At the end of a robot's torch neck, one piece has to hold the contact tip, feed it current and let the shielding gas out.

Distances run from the neck's end toward the arc.

- Neck: copper tube, 15.875 mm outside, 8.07 mm bore. The joint is permanent.
- Insulator: screws on with M12 × 1, from 0 to 27 mm. It also laps 33 mm back over the neck, and so takes side loads on the nozzle.
- Contact tip: M6, 7 mm of thread, its shoulder at 45 mm.
- Wire liner: 4 mm, ending at 38 mm.
- Gas comes along the liner, 15 l/min at 0.5 bar, and must leave evenly into a nozzle of 17 mm bore, beyond the insulator.
- Current: 300 A.

This is the hottest joint in the torch. 1,000 a year.

Brass carries the current, threads cleanly and can be brazed, so the piece is turned from bar.

A spigot, 8 mm across and 10 mm long, enters the neck and centres the joint, which is silver-brazed; soft solder could melt so near the arc. Next comes the M12 × 1 thread for the insulator, then a 10.5 mm nose up to the tip's shoulder at 45 mm. The last 10 mm are tapped M6.

The 5 mm bore guides the liner and leaves a 0.5 mm gap round it for gas. That gap is 7 mm², so 15 l/min flows at about 35 m/s, which costs little of the 0.5 bar.

Four cross holes of 2.5 mm, at right angles, let the gas out at 31 mm: past the insulator, and before the tip's thread. They are also the narrowest place for the current, with about 39 mm² left, or 7.7 A/mm².

The part in FreeCAD (millimetres):

```python
"""Diffuser. z runs toward the arc, and the neck's end lies at z = 75."""

import FreeCAD as App
import Part
from FreeCAD import Vector

GAS_BORE = 8

NECK_END = 75
DIFFUSER_END, GAS_HOLES = 120, 106
INSULATOR_THREAD = 12
CHAMFER = 0.3

# A turned profile of (radius, place) with a chamfer on each square outside corner
profile = [
    (5 / 2, NECK_END - 10 + CHAMFER),
    (5 / 2 + CHAMFER, NECK_END - 10),
    (GAS_BORE / 2 - CHAMFER, NECK_END - 10),
    (GAS_BORE / 2, NECK_END - 10 + CHAMFER),
    (GAS_BORE / 2, NECK_END),
    (INSULATOR_THREAD / 2 - CHAMFER, NECK_END),
    (INSULATOR_THREAD / 2, NECK_END + CHAMFER),
    (INSULATOR_THREAD / 2, 98),
    (10.5 / 2, 99),
    (10.5 / 2, DIFFUSER_END - CHAMFER),
    (10.5 / 2 - CHAMFER, DIFFUSER_END),
    (6 / 2 + CHAMFER, DIFFUSER_END),
    (6 / 2, DIFFUSER_END - CHAMFER),
    (6 / 2, DIFFUSER_END - 10),
    (5 / 2, DIFFUSER_END - 10),
]
points = [Vector(r, 0, z) for r, z in profile]
face = Part.Face(Part.makePolygon(points + points[:1]))
diffuser = face.revolve(Vector(0, 0, 0), Vector(0, 0, 1), 360)

# Gas holes
diffuser = diffuser.cut(Part.makeCylinder(2.5 / 2, 14, Vector(-7, 0, GAS_HOLES), Vector(1, 0, 0)))
diffuser = diffuser.cut(Part.makeCylinder(2.5 / 2, 14, Vector(0, -7, GAS_HOLES), Vector(0, 1, 0)))

result = diffuser.removeSplitter()
Part.show(result)
```
